Job: a spacer between a pump's ceramic plunger and the steel disc behind it. It passes on the plunger's thrust and gives leaked water a way out. Water can creep down the plunger's hollow centre, and must escape sideways instead of being trapped between the clamped faces.

Interfaces, from the front face of the disc:
- A rod nose, 9.98 mm diameter, stands 4 mm out
- The plunger, 18 mm outside with 0.6 mm edge bevels, has a 10 mm pilot bore 3.5 mm deep. The nose must enter it by at least 2.5 mm without touching its floor
- Nothing may stand out beyond the plunger

Load: 5.3 kN, 24 times a second, plus the clamping screw.

Environment: water up to 60 °C. Yearly need: 18,000.

The pilot sets the thickness: over 0.5 mm, or the nose hits the floor, and no more than 1.5 mm, or it enters too little. A 1 mm strip of stainless 304 puts the nose 3 mm into the bore.

A slot 3 mm wide runs from the 10.2 mm hole to the rim. Water that reaches the nose leaves through it.

The outside is 17.6 mm, 0.2 mm a side under the plunger. The washer has 0.11 mm of play a side on the nose and the plunger 0.01 mm, so at 17.8 mm an edge could stand out by about 0.02 mm; at 17.6 mm it stays at least 0.08 mm inside. The smaller outside costs no contact area, since the plunger's bevels end the contact at 16.8 mm. After the bevels and the slot, about 130 mm² carries the thrust, at 5.3 kN / 130 mm² = 41 MPa.

Hole, slot and outline are punched in one stamping tool. Tumbling then removes the burrs, which would put point loads on the ceramic.

CAD program (CadQuery, mm):

```python
"""Keyhole washer."""

import cadquery as cq

WASHER_T = 1
WASHER_BORE = 10.2
KEYHOLE_D = 17.6  # stays within the 18 mm plunger with all the play to one side
KEYHOLE_SLOT = 3

washer = (
    cq.Workplane("XY")
    .circle(KEYHOLE_D / 2)
    .circle(WASHER_BORE / 2)
    .extrude(WASHER_T)
)
slot = cq.Workplane("XY").box(KEYHOLE_SLOT, KEYHOLE_D, 5, centered=(True, False, True))

result = washer.cut(slot)
```
